In the output stage of a 52 N m tightening spindle, three idler gears run between a sun of 24 teeth, shifted by +0.3, and a fixed ring of 72, shifted by -0.3, both of module 0.6 and 20 degrees. Each idler turns on a 5 mm pin, 14.4 mm from the axis, in two drawn cup needle bearings 9 mm in outside diameter and 9 mm long, between cheeks 18.7 mm apart. At peak torque, for a second at a time, each mesh pushes with 600 N; at full speed the gear turns at about 1,450 rpm on its pin, in grease. The yearly need is 1,200.

The sun and ring leave room for 24 teeth, shifted by -0.3 to match the sun's +0.3 at standard centres. The sun's teeth become thicker, and they are the ones that meet three planets a turn.

Both flanks of every tooth work under 600 N, so the gear is 16MnCr5, hobbed and case-hardened. The teeth are only about 0.8 mm thick at the pitch line; a case of 0.1 mm leaves them a tough core.

Its width of 18.5 mm fills the cage but for 0.1 mm of play at each end. Both needle cups fit inside, sunk 0.2 mm below the faces so that they take no thrust, and 0.1 mm apart.

The bore is 8.98 mm, for a light press on the cups. From there to the tooth roots 1.8 mm of rim remains, three times the module. Chamfers of 0.3 mm protect the tooth ends.

The model, in CadQuery:

```python
"""Second planet."""

import math
import cadquery as cq

NEEDLE_BEARING = (5, 9, 9)
PIN_PRESS = 0.02
PLANET_BORE = NEEDLE_BEARING[1] - PIN_PRESS
MODULE, PRESSURE_ANGLE, SHIFT, BACKLASH = 0.6, 20, 0.3, 0.025
SUN_TEETH = (12, 24)
RING_TEETH = 72
PLANET_TEETH = [(RING_TEETH - teeth) // 2 for teeth in SUN_TEETH]
PLANET_D = [MODULE * (teeth + 2 - 2 * SHIFT) for teeth in PLANET_TEETH]
PLANET_W = (10, 18.5)
TOOTH_CHAMFER = 0.3


def polar(radius, angle):
    return radius * math.cos(math.radians(angle)), radius * math.sin(math.radians(angle))


def flank(teeth, shift, thinning, low_d, high_d):
    """(radius, half the tooth's angle) up one involute flank."""
    pitch_r, pressure = MODULE * teeth / 2, math.radians(PRESSURE_ANGLE)
    base_r = pitch_r * math.cos(pressure)
    at_base = (MODULE * (math.pi / 2 + 2 * shift * math.tan(pressure)) - thinning) / (2 * pitch_r) + math.tan(pressure) - pressure
    first = max(low_d / 2, base_r)
    radii = [first + (high_d / 2 - first) * (k / 4) ** 1.5 for k in range(5)]
    return [(r, math.degrees(at_base - math.tan(math.acos(base_r / r)) + math.acos(base_r / r))) for r in radii]


def tooth_gaps(teeth, shift, width):
    """The gaps of a spur gear that has a tooth on +X."""
    root_r, half_pitch = MODULE * (teeth / 2 - 1.25 + shift), 180 / teeth
    side = [(r, half_pitch - half) for r, half in flank(teeth, shift, BACKLASH, 2 * root_r, MODULE * (teeth + 2.2 + 2 * shift))]
    foot = polar(root_r, 0.6 * side[0][1])
    upper = [polar(*point) for point in side]
    lower = [(x, -y) for x, y in reversed(upper)]
    gap = (
        cq.Workplane("XY")
        .moveTo(*foot)
        .lineTo(*upper[0])
        .spline(upper[1:], includeCurrent=True)
        .threePointArc((side[-1][0], 0), lower[0])
        .spline(lower[1:], includeCurrent=True)
        .lineTo(foot[0], -foot[1])
        .close()
        .extrude(width)
        .val()
    )
    return (
        cq.Workplane("XY")
        .polarArray(0, half_pitch, 360, teeth)
        .eachpoint(lambda loc: gap.moved(loc))
    )


stage = 1

gear = (
    cq.Workplane("XY")
    .circle(PLANET_D[stage] / 2)
    .circle(PLANET_BORE / 2)
    .extrude(PLANET_W[stage])
    .faces("|Z")
    .edges()
    .chamfer(TOOTH_CHAMFER)
    .cut(tooth_gaps(PLANET_TEETH[stage], -SHIFT, PLANET_W[stage]))
)

result = gear
```
